The hand of a sprue picker flips through 90 degrees and back in every cycle, on a steel shaft that runs across an aluminium block. Design the bearing for one end of the shaft; both ends are alike, so 600 are needed a year.

- Datum: the block's side face.
- The block is bored 28 mm right through, so that the shaft's toothed middle, 27 mm across, can be put in from the side.
- The shaft's journal is 13.96 mm. A shoulder of 18 mm begins 12.1 mm inside the face.
- The hand's cheek is clamped to the shaft and turns with it, 1.7 mm outside the face. It must not rub on the block.
- Radial load: 410 N when a sprue sticks.
- Grease at assembly only; plastic dust and warmth from the mould.

The large bore lets the teeth through, so the bearing also has to fill the space between 28 and 14 mm. One turned ring with a 7 mm wall does both jobs.

It goes in after the shaft, pressed with 0.04 mm of interference; a chamfer at its inner end starts it straight. The body is 12 mm long and stops 0.1 mm short of the shaft's shoulder.

A flange 32 mm across and 1.5 mm thick lies on the block's face. It sets the bush's depth and stands 0.2 mm clear of the cheek. The side thrust comes on the bush's other end: the shaft's shoulder meets it after 0.1 mm, so the hand can't rub on the aluminium. This thrust pushes the bush outward, but the press fit holds more than 1 kN.

Pressure is low: 410 / (14 × 13) = 2.3 MPa. Phosphor bronze bears that in slow, short swings with only its first grease, and tolerates some dust.

The part in OpenSCAD (millimetres):

```openscad
// Wrist bush.

$fn = 96;

LEAD_IN = 0.5;
WRIST_BORE = 28;
WRIST_JOURNAL = 14;
WRIST_BUSH_L = 12;
WRIST_FLANGE = [32, 1.5];

// Revolves a profile of [diameter, z] corners about z.
module turned(corners) {
    rotate_extrude()
        polygon([for (c = corners) [c[0] / 2, c[1]]]);
}

WRIST_BUSH = [
    [WRIST_BORE - 1, -WRIST_BUSH_L],
    [WRIST_BORE + 0.04, 1 - WRIST_BUSH_L],
    [WRIST_BORE + 0.04, 0],
    [WRIST_FLANGE[0], 0],
    WRIST_FLANGE
];

turned(concat(
    [
        [WRIST_JOURNAL, LEAD_IN - WRIST_BUSH_L],
        [WRIST_JOURNAL + 2 * LEAD_IN, -WRIST_BUSH_L]
    ],
    WRIST_BUSH,
    [[WRIST_JOURNAL, WRIST_FLANGE[1]]]
));
```
